A locknut clamps two thrust bearings on the end of a ball screw, but the bearing cap is in its way. A distance piece has to carry the clamp force past the cap. Heights are from the upper bearing's inner ring.

- The inner ring is 8 mm in the bore and 12.5 mm outside.
- The screw's end is 8 mm, threaded M8 x 1 where the piece sits.
- The cap does not turn. It has a 12.5 mm bore, and its top is at 3.1 mm.
- The locknut is up to 17 mm across and 6.5 mm high.
- A belt pulley begins at 11.8 mm; nothing may touch it.
- If the drive jams, 700 N of thrust passes through the piece, besides the nut's clamp force.
- It turns at 750 rpm in clean air, where rust is not allowed.
- 200 a year.

The length has a narrow window. It must exceed 3.1 mm to lift the turning nut off the fixed cap, and stay under 5.3 mm to keep the nut off the pulley. At 4 mm there is 0.9 mm below the nut and 1.3 mm above it.

The outside is 11.5 mm, which clears the cap's bore by 0.5 mm all round and stays on the bearing's inner ring. The bore is 8.1 mm, to slip over the thread.

With 0.2 mm chamfers, the end faces bear from 8.5 to 11.1 mm diameter, or 40 mm². The jam load adds 700/40 = 18 MPa, little for steel.

I chose 303 stainless because it turns cleanly and needs no plating that could flake. It is turned on the bar, parted off and faced to length. The two faces must be parallel, or the nut would tilt the inner rings and bend the screw.

The part in FreeCAD (millimetres):

```python
"""Bearing spacer."""

import FreeCAD as App
import Part
from FreeCAD import Vector

FINE_BREAK = 0.2
SPACER_D, SPACER_BORE, SPACER_H = 11.5, 8.1, 4

spacer = Part.makeCylinder(SPACER_D / 2, SPACER_H)
spacer = spacer.cut(Part.makeCylinder(SPACER_BORE / 2, SPACER_H))
rims = [e for e in spacer.Edges if isinstance(e.Curve, Part.Circle)]
spacer = spacer.makeChamfer(FINE_BREAK, rims)

result = spacer
Part.show(result)
```
